In a driverless coil vehicle, a lead battery and the switchgear lie in neighbouring bays of one steel housing. This wall parts them, keeps battery gas from the contacts and supports the edge of the switchgear's lids.

Heights are from the shelf it stands on, x from the housing's middle.
- Side walls at x ±565.
- Welded ledges lie over it from x ±460 outward, undersides at 265. The lids lie at 275.
- A battery connector, 100 x 50, passes at x -500, height 200. Its 5 mm flange has two M6 x 14 screws, 40 above and below centre.
- Two cables, 5 and 6 mm thick, pass in bushes for 16 mm holes, bore 11: x -385, height 245, and x 400, height 115.
- A fitter of 100 kg may stand on the lids.
- Nobody can reach behind it with a spanner once the panel is in.
- 12 a year.

The wall has to close the whole section, so I make it one plate of S355, 1,130 mm wide, and weld it to walls and shelf. Laser cutting gives the outline and every opening in one pass.

The top edge is stepped. Its outer ends stop at 265 under the ledges, and the middle 920 mm rises to 275, so that the lids rest on it and shut the way over the top.

The connector's window is 101 x 51, half a millimetre clear all round; its flange covers the gap. The plate is 10 mm thick. The fitter's 1 kN would need far less, but the connector's screws reach 9 mm past the flange, and this thickness takes them in tapped holes without nuts behind. The two cable holes are 16 mm, for push-in bushes. These don't close round the cables: their bore of 11 leaves 3 mm round the thinner cable and 2.5 mm round the other, and gas would pass to the contacts. Both gaps must be filled with silicone sealant, right round the cable, before the battery goes in.

The model, in FreeCAD:

```python
"""Partition. Its heights (y) are counted from the ground; the top of the shelf it stands on is at y = 885."""

import FreeCAD as App
import Part
from FreeCAD import Vector


def symmetric(*corners):
    """An outline from its right half."""
    points = [Vector(x, y, 0) for x, y in corners]
    points += [Vector(-x, y, 0) for x, y in reversed(corners) if x]
    return Part.Face(Part.makePolygon(points + points[:1]))


def holes(d, spots, depth):
    return [Part.makeCylinder(d / 2, depth, Vector(x, y, 0)) for x, y in spots]


LEDGE_T = 20
DECK_Z = 865
DECK_TOP = DECK_Z + LEDGE_T
WALL_IN = 565
BAY_TOP = 1150
PLATE_BUSH = 16
WINDER_CABLE = (400, 520)
HOME_SWITCH = (-385, 1130)
POWER_Z = 1085  # the height of the battery connector's middle
CONNECTOR_X, CONNECTOR_W, CONNECTOR_H, CONNECTOR_HOLES = -500, 100, 50, [(0, -40), (0, 40)]  # the battery connector's middle, its size, and its screws about that middle
LID_LEDGE_T = 10
LID_Z = BAY_TOP + LID_LEDGE_T
PANEL_LID_X = 475
PANEL_OPENING = PANEL_LID_X - 15
PARTITION_T, PARTITION_CABLES = 10, [HOME_SWITCH, (WINDER_CABLE[0], 1000)]


def make_partition():
    # keeps the battery's gas from the switchgear, and carries the panel's lids
    face = symmetric((WALL_IN, DECK_TOP), (WALL_IN, BAY_TOP), (PANEL_OPENING, BAY_TOP), (PANEL_OPENING, LID_Z))
    partition = face.extrude(Vector(0, 0, PARTITION_T))
    width, height = CONNECTOR_W + 1, CONNECTOR_H + 1
    cuts = [Part.makeBox(width, height, PARTITION_T, Vector(CONNECTOR_X - width / 2, POWER_Z - height / 2, 0))]
    cuts += holes(6, [(CONNECTOR_X + x, POWER_Z + z) for x, z in CONNECTOR_HOLES], PARTITION_T)
    cuts += holes(PLATE_BUSH, PARTITION_CABLES, PARTITION_T)
    return partition.cut(cuts)


result = make_partition()
Part.show(result)
```
